A powered leg moves the user's calf through a cuff. Design its shell, which opens to the front so that the leg can be laid in, for calves up to 112 mm wide.

Datum: the middle of four threads in a flat mounting face on the outboard side; x rearward, y up the leg, z inboard. The calf's middle lies at z = 73.

- Mounting face: four M5 threads at x = ±8, y = ±20. The face is 30 mm wide and runs from y = −68 to 28.
- A metal band, 5 mm thick and 90 mm wide, lies inside the shell along the outboard side and round to the middle of the back. It carries the drive's force of about 680 N.
- 5 mm pads line both sides.
- Two 100 mm straps are clamped on the outside under bars with three M4 screws at y = 0 and ±34: one bar at x = −46, one at the middle of the back, x = 62.

The inboard side must flex for donning. Sweat, daily wiping; 120 a year.

The band takes the force, so the shell can be thin and give on its inboard side. I use PA6 with a 3 mm wall.

It is a U, 146 mm wide outside at the screws. Less walls, band and pads, 125 mm remain for the calf. The rear corners have a 48 mm outside radius.

Both sides lean in by 1° toward the back, so a plain two-part tool opens fore and aft without slides. That keeps the tool cheap enough for 120 a year. The side holes run across that direction, so all holes are drilled afterwards in a jig: 5.5 mm for the mounting screws, 4.5 mm for the clamps.

The middle 104 mm of the height is straight, so the 100 mm straps lie flat; beyond it the walls draw in toward the rims. The shell is 180 mm high at the sides. It narrows to 110 mm at the front edge, just more than the strap, and to about the same at the back.

The part in build123d (millimetres):

```python
"""Calf cuff.

The origin lies midway between the sides, in line with the mounting screws. x runs rearward and z outboard,
against the brief's z: the mounting face is at z = 73 and leans by 1 degree. The part is the same either way up.
The functions also serve a larger cuff for the thigh; its sizes don't affect this part.
"""

from functools import cache
from math import cos, radians, sin, tan
from build123d import *

Z = Vector(0, 0, 1)


def polar(radius, angle):
    return radius * cos(radians(angle)), radius * sin(radians(angle))


def grid(us, vs):
    return [(u, v) for u in us for v in vs]


CLEAR = {3: 3.4, 4: 4.5, 5: 5.5, 6: 6.6, 8: 9, 10: 11}
CUFF_SCREWS = grid((-8, 8), (-20, 20))
THIGH_CUFF, CALF_CUFF = (103, 150, -44, 98), (73, 180, -59, 62)
CUFF_BACK_H = {THIGH_CUFF: 75, CALF_CUFF: 104}  # behind the calf the rim stays clear of the crown's crease, and backs the whole strap
THIGH_WING = 24  # degrees that the thigh's shell runs round its inner corner; from there the strap closes it, round thighs of 140 to 210 mm
CUFF_WALL = 3
CUFF_CROWN = 3
CUFF_DRAFT = 1
CUFF_FLAT = 14
CUFF_STRAP_W = 100
BAND_T = 5
CUFF_RIM_DROP = 4  # the rim leans 3 degrees or more where the mould shuts along it
CUFF_SHOULDER, CLAMP_X = 32, 13  # from the front edge
CLAMP_SCREWS = grid((0,), (-34, 0, 34))


def on_z(spots, z):
    return [(x, y, z) for x, y in spots]


def facing(points, way):
    """Places whose z points out of the work along way."""
    return [Plane(point, z_dir=way).location for point in points]


def across(y):
    """The sketch plane (x, z) at y; its normal is -y."""
    return Plane.XZ.offset(-y)


def outline(points, radius=0, inset=0):
    """A polygon with rounded corners."""
    turn = sum(a[0] * b[1] - b[0] * a[1] for a, b in zip(points, [*points[1:], points[0]]))
    with BuildSketch(mode=Mode.PRIVATE) as shape:
        Polygon(*(points if turn > 0 else points[::-1]), align=None)
        if inset:
            offset(amount=-inset, kind=Kind.INTERSECTION)
        if radius:
            fillet(shape.vertices(), radius)
    return shape.sketch


def cuff_cheeks(cuff):
    """The outer faces of the cheeks, the shell's two sides; the first lies on the mounting face."""
    return [Rot(X=turn) * Pos(0, 0, cuff[0]) * Rot(Y=CUFF_DRAFT) for turn in (0, 180)]


def cuff_path(cuff, start, turn, inset):
    """Along one cheek from x = start to turn, across, and back along the other."""
    half = [(x, cuff[0] - x * tan(radians(CUFF_DRAFT)) - inset / cos(radians(CUFF_DRAFT))) for x in (start, turn)]
    return half + [(x, -z) for x, z in reversed(half)]


def cuff_section(cuff, y, inset):
    _, _, front, back = cuff
    with BuildSketch(across(y), mode=Mode.PRIVATE) as section:
        add(outline(cuff_path(cuff, front - 10, back - inset, inset)))
        fillet(section.vertices().group_by(Axis.X)[-1], back - CUFF_FLAT - inset)
    return section.sketch


def cuff_body(cuff, inset):
    """All that lies within the crowned wall."""
    rim, belt = cuff[1] / 2 + 5, CUFF_STRAP_W / 2 + 2
    with BuildPart(mode=Mode.PRIVATE) as body:
        loft([cuff_section(cuff, y, inset + CUFF_CROWN * (abs(y) > belt)) for y in (-rim, -belt, belt, rim)], ruled=True)
    return body.part


def cuff_side_view(cuff):
    _, height, front, back = cuff
    half = [(front, CUFF_STRAP_W / 2 + 5), (front + CUFF_SHOULDER, height / 2), (back - 46, height / 2 - CUFF_RIM_DROP), (back + 4, CUFF_BACK_H[cuff] / 2)]
    return half + [(x, -y) for x, y in reversed(half)]


def cuff_clamps(cuff):
    """Where the straps are clamped to the shell: on the outer cheek and on the back."""
    return [cuff_cheeks(cuff)[0] * Pos(cuff[2] + CLAMP_X, 0, 0), Pos(cuff[3], 0, 0) * Rot(Y=90)]


def cuff_screws(cuff):
    return [cuff_cheeks(cuff)[0] * place for place in facing(on_z(CUFF_SCREWS, -CUFF_WALL - BAND_T), -Z)]


def cuff_corner(cuff):
    """The centre (x, z) and the radius of the shell's inner rear corner."""
    r = cuff[3] - CUFF_FLAT
    return cuff_path(cuff, CUFF_FLAT, cuff[3], r)[-1], r


def make_cuff_blank(cuff):
    with BuildPart() as blank:
        add(cuff_body(cuff, 0))
        add(cuff_body(cuff, CUFF_WALL), mode=Mode.SUBTRACT)
        extrude(outline(cuff_side_view(cuff), 8), 2 * cuff[0], both=True, mode=Mode.INTERSECT)
        if cuff == THIGH_CUFF:
            (x, z), r = cuff_corner(cuff)
            u, v = polar(2 * r, -THIGH_WING)
            extrude(Plane.XZ * outline([(x, z), (x + u, z + v), (x + u, z - 2 * r), (x - r, z - 2 * r), (x - r, z)]), cuff[1], both=True, mode=Mode.SUBTRACT)
    return blank.part


def clamp_holes(cuff, d):
    with Locations(*cuff_clamps(cuff)), Locations(*CLAMP_SCREWS):
        Cylinder(d / 2, 2 * (CUFF_WALL + BAND_T), mode=Mode.SUBTRACT)


def make_cuff(cuff):
    with BuildPart() as shell:
        add(make_cuff_blank(cuff))
        with Locations(*cuff_screws(cuff)):
            Cylinder(CLEAR[5] / 2, 24, mode=Mode.SUBTRACT)
        clamp_holes(cuff, CLEAR[4])
    return shell.part


@cache
def make_calf_cuff():
    return make_cuff(CALF_CUFF)


result = make_calf_cuff()
```
